From the floor under the leg's axis, a foot's springy tongue reaches 178 mm ahead; it is 67 mm wide, thins from 11.4 to 4 mm, and its underside is an arc of 156.2 mm radius about a cross axis 155 mm ahead and 160 mm up. The toe end fitted over it must put the nose 220 mm ahead and let a technician bring it back by 30 mm in 10 mm steps, locked by one M4 countersunk screw into the tongue 167 mm ahead, while its tread stays on the ground; two slots 3.8 mm wide, 23.1 mm apart, are open in the tongue from its tip to 152 mm ahead, and an upper spring 53 mm wide ends on top of it at 127 mm. It wears on earth roads under 1,330 N a step, must fit a shoe 95 mm wide, and is needed 1,500 times a year.

Wear and grip call for rubber: natural rubber of 85 Shore A, pressed in one piece, with a slide for the pocket.

The pocket's floor is an arc about the tongue's own axis. The cap therefore turns as it slides, 4° for each 10 mm, and the floor stays between tongue and ground. It is 3.7 mm thick in the middle by the lock and about 2.8 mm at both ends of the pocket. Beneath the tongue's side edges the crowned tread leaves only 1 to 2 mm, so there it has the least to wear. Four countersunk holes at that spacing set the length. The middle of the screw's head sits 0.6 to 1.2 mm inside the tread, because the head is tilted to it: with seats 0.4 mm shallower, its front rim would stand 0.35 mm proud at the shortest length. Now that rim lies 0.05 mm inside, so wear bares it there first. The head ends 0.1 mm short of the tongue.

The tongue carries the step; the nose beyond it only flexes. Two webs, 2.6 to 3.1 mm thick, tie roof and floor there and run in the tongue's slots. A notch 56 mm wide in the roof clears the upper spring when the cap is right back.

Outside it is 83 mm wide and about 17 mm thick, with its rim rounded by 6 and 7 mm.

CAD program (CadQuery, mm):

```python
"""Toe cap."""

import math
import cadquery as cq

THROUGH = 60  # a cut this long to each side passes through the whole foot
DRAFT = 1
LENGTH = 270


def slope(y, z, angle):
    """The plane through this place that rises toward the heel by so many degrees."""
    turn = math.radians(angle)
    return cq.Plane(origin=(0, y, z), xDir=(1, 0, 0), normal=(0, -math.sin(turn), math.cos(turn)))


def on(plane, along, above=0):
    """(y, z) of a place given in such a plane."""
    place = plane.toWorldCoords((0, along, above))
    return place.y, place.z


ROCKER_Y, ROCKER_R = -155, 160
ROCKER_AXIS = (0, ROCKER_Y, ROCKER_R)
SIZE_TURN, SIZE_STEPS = 4, 3  # each turn shortens the foot by 10 mm, from 270 to 240
SIZE_TRAVEL = SIZE_TURN * SIZE_STEPS


def rocker(angle, above=0):
    """The plane that touches the arc so far above the floor, so many degrees behind its lowest point."""
    return slope(*on(slope(ROCKER_Y, ROCKER_R, angle), 0, above - ROCKER_R), angle)


RIB_PITCH = 7.7
INNER_T = 2  # a screw's seat is cut on this far beyond its head
SCREW_CLEAR = 4.5
TREAD_HEAD_D, TREAD_SUNK = 8.96, 1.2  # the lock screw's head, and how far its top lies above the arc: its tilted rim stays inside the tread at every size
TOE_FLOOR_T, TOE_PLAY = 3.7, 0.1
TONGUE_T = 11.4
TONGUE_HALF = 33.5
TONGUE_TIP = -178
TONGUE_R = 12
TONGUE_FALL = 9  # its top falls toward the tip, so that it is evenly stressed
TONGUE_UNDER = TOE_FLOOR_T + TOE_PLAY
TONGUE_TOP = TONGUE_UNDER + TONGUE_T
SOLE_EDGE_R = 1.5
TOE_HALF, TOE_TAPER, TOE_CORNER_R, TOE_BOW, TOE_T, TOE_TOP_R, TOE_FOOT_R = 41.5, 1.5, 20, 4, 16.9, 6, 7
TOE_DISH_R, TREAD_R, TREAD_CROWN_R = 160, 146, 270  # top and tread curve up to the nose, the tread also a little to each side
TOE_TILT, TOE_NOSE = 6, -50
TOE_PLAN = rocker(-TOE_TILT)  # its outline is drawn on this plane, with the nose so far along it
TOE_MOUTH, TOE_MOUTH_R = slope(-148, 0, 82), 1.5
POCKET_SLOPE, POCKET_DRAFT, TOE_END_PLAY = TONGUE_FALL - SIZE_TRAVEL, 0.5, 0.1
NOTCH_W, NOTCH_Y, NOTCH_R = 56, -160, 3  # a notch in its roof clears the upper spring's tip
WEB_T = 3.2
WEB_X = 1.5 * RIB_PITCH
WEB_END = -185
WEB_SLOT_L = 33
LOCK_Y = -167


def lean(length, angle=DRAFT):
    return length * math.tan(math.radians(angle))


def up_to(z, start, end, above, ahead=1, behind=1):
    """All that lies between the level z and the arc between two angles, carried straight on at both ends."""
    first, middle, last = (rocker(angle, above) for angle in (start, (start + end) / 2, end))
    tip = on(first, -ahead)
    return (
        cq.Workplane("YZ")
        .moveTo(tip[0], z)
        .lineTo(*tip)
        .lineTo(*on(first, 0))
        .threePointArc(on(middle, 0), on(last, 0))
        .lineTo(*on(last, behind))
        .vLineTo(z)
        .close()
        .extrude(THROUGH, both=True)
    )


def before_mouth(offset=0):
    """All that lies on the nose's side of the mouth, or of a plane so far ahead of it."""
    return cq.Workplane(TOE_MOUTH).workplane(offset=offset).rect(4 * THROUGH, 4 * THROUGH).extrude(2 * THROUGH)


def border(faces, mouth):
    """The edges round a group of faces, less those at the mouth."""
    others = [edge for face in [*faces, mouth] for edge in face.Edges()]
    return [edge for face in faces for edge in face.Edges() if sum(edge.isSame(other) for other in others) == 1]


def sized(body, steps):
    """A body of the tongue as it lies in the toe cap, so many sizes shorter."""
    return body.rotate(ROCKER_AXIS, (1, ROCKER_Y, ROCKER_R), -steps * SIZE_TURN)


def at_lock(body, above, steps=0):
    """A body put on the lock's screw, or on its hole so many sizes shorter, with z toward the floor."""
    z = ROCKER_R - math.sqrt(ROCKER_R**2 - (LOCK_Y - ROCKER_Y) ** 2) + above
    return sized(body.rotate((0, 0, 0), (1, 0, 0), 180).translate((0, LOCK_Y, z)), steps)


def countersink(depth):
    """A tread screw's seat, with the top of its head on z = 0, and its hole, which hangs so deep."""
    head, hole = TREAD_HEAD_D / 2, SCREW_CLEAR / 2
    return (
        cq.Workplane("XZ")
        .polyline([(0, INNER_T), (0, -depth), (hole, -depth), (hole, hole - head), (head, 0), (head + lean(INNER_T, 5 * DRAFT), INNER_T)])
        .close()
        .revolve(360, (0, 0, 0), (0, 1, 0))
    )


def toe_plan():
    right, left = (TOE_HALF, TOE_NOSE + TOE_BOW), (-TOE_HALF, TOE_NOSE + TOE_BOW)
    back_right, back_left = (TOE_HALF - TOE_TAPER, THROUGH / 2), (TOE_TAPER - TOE_HALF, THROUGH / 2)
    return (
        cq.Sketch()
        .segment(right, back_right)
        .segment(back_right, back_left)
        .segment(back_left, left)
        .arc(left, (0, TOE_NOSE), right)
        .assemble()
        .vertices("<Y")
        .fillet(TOE_CORNER_R)
    )


def toe_body():
    """The toe cap's outside."""
    # The tread: a crowned section, turned about an axis across the foot
    edge = TREAD_CROWN_R - math.sqrt(TREAD_CROWN_R**2 - THROUGH**2) - TREAD_R
    body = (
        cq.Workplane(slope(ROCKER_Y, TREAD_R, 12 + 90))
        .moveTo(-THROUGH, edge)
        .threePointArc((0, -TREAD_R), (THROUGH, edge))
        .lineTo(THROUGH, THROUGH / 2 - TREAD_R)
        .lineTo(-THROUGH, THROUGH / 2 - TREAD_R)
        .close()
        .revolve(45, (0, 0, 0), (-1, 0, 0))
    )
    body = body.intersect(cq.Workplane(TOE_PLAN).placeSketch(toe_plan()).extrude(THROUGH, both=True))
    dish = cq.Workplane("YZ").center(ROCKER_Y, TOE_T + TOE_DISH_R).circle(TOE_DISH_R).extrude(THROUGH, both=True)
    body = body.cut(dish).intersect(before_mouth())
    for side, radius in ((1, TOE_TOP_R), (-1, TOE_FOOT_R)):
        mouth = body.faces(">Y").val()
        face = max((f for f in body.faces().vals() if side * f.normalAt().z > 0.8), key=lambda f: f.Area())
        body = body.newObject(border([face], mouth)).fillet(radius)
    return body.faces(">Y").edges().fillet(TOE_MOUTH_R)


def toe_pocket():
    """The room for the tongue, less the webs."""
    tip, half = TONGUE_TIP - TOE_END_PLAY, TONGUE_HALF + TOE_PLAY
    end, wide = tip + LENGTH / 3, half + lean(LENGTH / 3, POCKET_DRAFT)
    plan = (
        cq.Sketch()
        .polygon([(-half, tip), (half, tip), (wide, end), (-wide, end), (-half, tip)])
        .vertices("<Y")
        .fillet(TONGUE_R)
    )
    pocket = (
        sized(cq.Workplane("XY").placeSketch(plan).extrude(THROUGH, both=True), SIZE_STEPS)
        .cut(up_to(THROUGH, POCKET_SLOPE, 12, TONGUE_TOP + TOE_PLAY, ahead=THROUGH))
        .cut(up_to(-THROUGH, -32, POCKET_SLOPE - POCKET_DRAFT, TOE_FLOOR_T, behind=THROUGH))
        .intersect(before_mouth(-TOE_FLOOR_T))
    )
    mouth = pocket.faces(">Y").val()
    level = [f for f in pocket.faces().vals() if abs(f.normalAt().z) > 0.8]
    pocket = pocket.newObject(border(level, mouth)).fillet(SOLE_EDGE_R)
    webs = (
        cq.Workplane("XZ", origin=(0, WEB_END, 0))
        .rarray(2 * WEB_X, 1, 2, 1)
        .rect(WEB_T - 2 * lean(WEB_SLOT_L, POCKET_DRAFT), 2 * THROUGH)
        .extrude(THROUGH, taper=-POCKET_DRAFT)
    )
    return pocket.cut(webs)


def toe_notch():
    plan = cq.Sketch().rect(NOTCH_W, THROUGH / 2).vertices().fillet(NOTCH_R)
    return (
        cq.Workplane(slope(NOTCH_Y, TONGUE_TOP - 1, -TOE_TILT))
        .placeSketch(plan.moved(cq.Location((0, THROUGH / 4, 0))))
        .extrude(TOE_T, taper=-DRAFT)
    )


cap = toe_body().cut(toe_pocket()).cut(toe_notch())
for steps in range(SIZE_STEPS + 1):
    cap = cap.cut(at_lock(countersink(TOE_FLOOR_T + 1), TREAD_SUNK, steps))

result = cap
```
